Each wing panel of our foam plane is kept from sliding off its spar by one M3 screw. The screw needs an anchor in the foam body, which can't hold a thread. That anchor is your part; two per plane, 10,000 a year.

Datum: the screw's axis, 20 mm inboard of the wing joint. The panel carries a tab 24 mm wide that slides in from outboard and lies on top of your part, reaching 12 mm past the axis. The screw comes from above into a steel tee nut glued in from below: barrel 4 mm across and 2.9 mm long, flange 9 mm, four prongs 2.4 mm long and 0.8 mm thick.

The part is glued onto a foam floor, which has a round recess under the axis, 11 mm across and 4 mm deep, for the nut's flange and the screw's end. Foam stands fore, aft and inboard; the outboard side is open. There is room for 50 mm fore and aft, 18 mm inboard and 19 mm outboard. A panel of about 125 g pulls outward with 4 N at 3 g.

Foam holds a load only when it is spread, so the anchor is a flat plate with a large glued face. Plywood glues well to foam, takes the nut's prongs and is cut by laser without tooling.

I make it 44 × 32 mm. With no foam on the outboard side, the glue underneath takes the pull: 4 N over some 1,300 mm² is 0.003 MPa, so a hard knock on the wing is covered too. The plate reaches 16 mm inboard, past the tab's end, so that end lies on wood.

Three millimetres of thickness take the 2.9 mm barrel without its end standing up under the tab. The hole is 4.2 mm, with four slits 1 mm wide for the prongs. Driven into uncut wood, they could split so thin a plate. The corners have a 4 mm radius.

The model, in OpenSCAD:

```openscad
// Lock plate.

$fn = 96;

ply = 3;
lock_l = 44;
lock_w = 32;
lock_r = 4;
tee_nut_flange = 9;
tee_nut_t = 0.8;
tee_nut_drill = 4.2;

// A hole with four slits, so that the prongs don't split the thin plywood.
module tee_nut_seat() {
    circle(d = tee_nut_drill);
    for (a = [0, 90])
        rotate(a)
            square([tee_nut_flange - 0.2, tee_nut_t + 0.2], center = true);
}

linear_extrude(ply)
    difference() {
        offset(r = lock_r)
            square([lock_l - 2 * lock_r, lock_w - 2 * lock_r], center = true);
        tee_nut_seat();
    }
```
